- A pull for the wide drawers of a plain wooden dresser, two to a drawer. Fingertips hook behind it; a palm pushes it.
- Datum: centre of the knob's seat on the drawer's front face.
- Drawer front: 19 thick, with a 4.5 hole. A 4.2 x 38 pan-head screw comes through from inside.
- Room: the dresser's top overhangs the drawer fronts by 36, and the knob must stay under it.
- Load: up to 50 N, straight out or sideways, and sometimes all on one knob.
- Skin, dust and household cleaning; dry winters and humid summers.
- It should match pale, clear-lacquered woodwork.
- 12 a dresser, so 3600 a year.

A mushroom shape gives fingers something to hook and a palm something smooth to push. It is turned from maple dowel, with the grain along the axis, so the neck is loaded along its fibres and one lathe set-up makes the whole outside.

The head is 30 across and the knob stands out 28, which keeps it 8 inside the overhang. The neck is 14 thick, leaving 8 behind the rim for fingertips. A sideways 50 N at the rim, about 11 beyond the neck, bends it with 530 N mm, or 2 MPa.

The dome has a 22 radius, the rim 4 and the cove 7, each running smoothly into the next, so the head and neck have no edge to catch and a round tool can reach the neck. The cove does meet the side of the base in a sharp corner of 125 degrees, 4 off the drawer; this must be sanded round on the lathe. The 20 base covers the screw hole. The screw reaches 19 into the knob; its 3 mm pilot is 19.5 deep and leaves 8.5 of wood under the dome.

The model, in CadQuery:

```python
"""Knob."""

import math
import cadquery as cq

BOARD = 19  # thickness of the drawer's front
LONG_PAN_LENGTH, LONG_PAN_PILOT = 38, 3
KNOB_D = 30
KNOB_L, DOME_R, RIM_R, COVE_R, NECK_D, BASE_D = 28, 22, 4, 7, 14, 20  # the knob from the side


def knob_profile(d):
    """Dome, rim, cove and base of a mushroom knob, from its tip, scaled to a head d across."""
    k = d / KNOB_D
    rim_x, cove_x = KNOB_D / 2 - RIM_R, NECK_D / 2 + COVE_R
    dome = cq.Vector(0, KNOB_L - DOME_R)
    rim = dome + cq.Vector(rim_x, math.sqrt((DOME_R - RIM_R) ** 2 - rim_x**2))
    cove = cq.Vector(cove_x, rim.y - math.sqrt((RIM_R + COVE_R) ** 2 - (cove_x - rim_x) ** 2))
    base = cq.Vector(BASE_D / 2, cove.y - math.sqrt(COVE_R**2 - (cove_x - BASE_D / 2) ** 2))
    dome_mid = dome + cq.Vector(rim_x / 2, math.sqrt(DOME_R**2 - (rim_x / 2) ** 2))
    dome_end = rim + (rim - dome).normalized() * RIM_R
    rim_end = rim + (cove - rim).normalized() * RIM_R
    return (
        cq.Workplane("XZ")
        .moveTo(0, KNOB_L * k)
        .threePointArc(dome_mid * k, dome_end * k)
        .threePointArc((KNOB_D / 2 * k, rim.y * k), rim_end * k)
        .threePointArc((NECK_D / 2 * k, cove.y * k), base * k)
        .lineTo(base.x * k, 0)
        .lineTo(0, 0)
        .close()
    )


d = KNOB_D

# Pilot hole for the screw, which first passes through the drawer's front; 0.5 is room beyond its tip.
result = (
    knob_profile(d)
    .revolve(360, (0, 0, 0), (0, 1, 0))
    .faces("<Z")
    .workplane(origin=(0, 0, 0))
    .hole(LONG_PAN_PILOT, LONG_PAN_LENGTH - BOARD + 0.5)
)
```
